- Pushes the lift linkage of a shelf-carrying robot: it connects a motor-driven crank to a coupling rod.
- Centre distance of the two joints: 176 mm.
- Crank end: a 20 mm pin with a bush of 23 mm outside diameter. The space along the pin is 21 mm, between a collar and a retaining washer.
- Far end: a 16 mm pin with a bush of 18 mm outside diameter, between two plates 21 mm apart.
- Both bushes are 20 mm long and pressed in.
- Load: 8.5 kN, almost always pushing.
- The rod passes over the end of the crank's shaft, where a washer ends 3.5 mm short of the collar's bearing face.
- 1,500 a year.

Both joints leave 21 mm, so a flat bar 20 mm thick fits each with 0.5 mm a side and supports the full length of both bushes. It needs no offset and no forged ends. I cut it by laser from S355 plate, face both sides for the thickness, and ream both bores in one set-up so that they stay parallel.

The shank is 20 mm wide. At 8.5 kN its 400 mm² carry 21 MPa, and over 176 mm such a thick bar is far from buckling.

The eyes set the outline. A 38 mm eye leaves 7.5 mm round the 23 mm bore, and a 30 mm eye leaves 6 mm round the 18 mm bore, enough to hold the pressed bushes. Radii of 12 mm lead from the eyes into the shank. Lead-ins of 0.5 mm at the bores start the bushes straight.

The part in CadQuery (millimetres):

```python
"""Drive rod."""

import cadquery as cq

CRANK_T = 20
CRANK_EYE_R = 15
ROD_W = 20
PIN_BUSH_D = 18
DRIVE_ROD_L = 176
CRANK_PIN_BUSH_D = 23
LEAD = 0.5  # lead-in chamfer of the bores


def rod_blank(eyes):
    """A bar along x with an eye at each (x, radius)."""
    start, end = eyes[0][0], eyes[-1][0]
    blank = (
        cq.Workplane("XY")
        .center((start + end) / 2, 0)
        .rect(end - start, ROD_W)
        .extrude(CRANK_T)
    )
    for x, radius in eyes:
        blank = blank.union(cq.Workplane("XY").center(x, 0).circle(radius).extrude(CRANK_T))
    return blank.edges("|Z").edges(">Y or <Y").fillet(12)


result = (
    rod_blank([(0, CRANK_EYE_R + 4), (DRIVE_ROD_L, CRANK_EYE_R)])
    .faces(">Z")
    .workplane(origin=(0, 0, 0))
    .pushPoints([(0, 0)])
    .hole(CRANK_PIN_BUSH_D)
    .pushPoints([(DRIVE_ROD_L, 0)])
    .hole(PIN_BUSH_D)
    # the rims of the bores are the only full circles
    .edges("%CIRCLE")
    .filter(lambda e: e.IsClosed())
    .chamfer(LEAD)
)
```
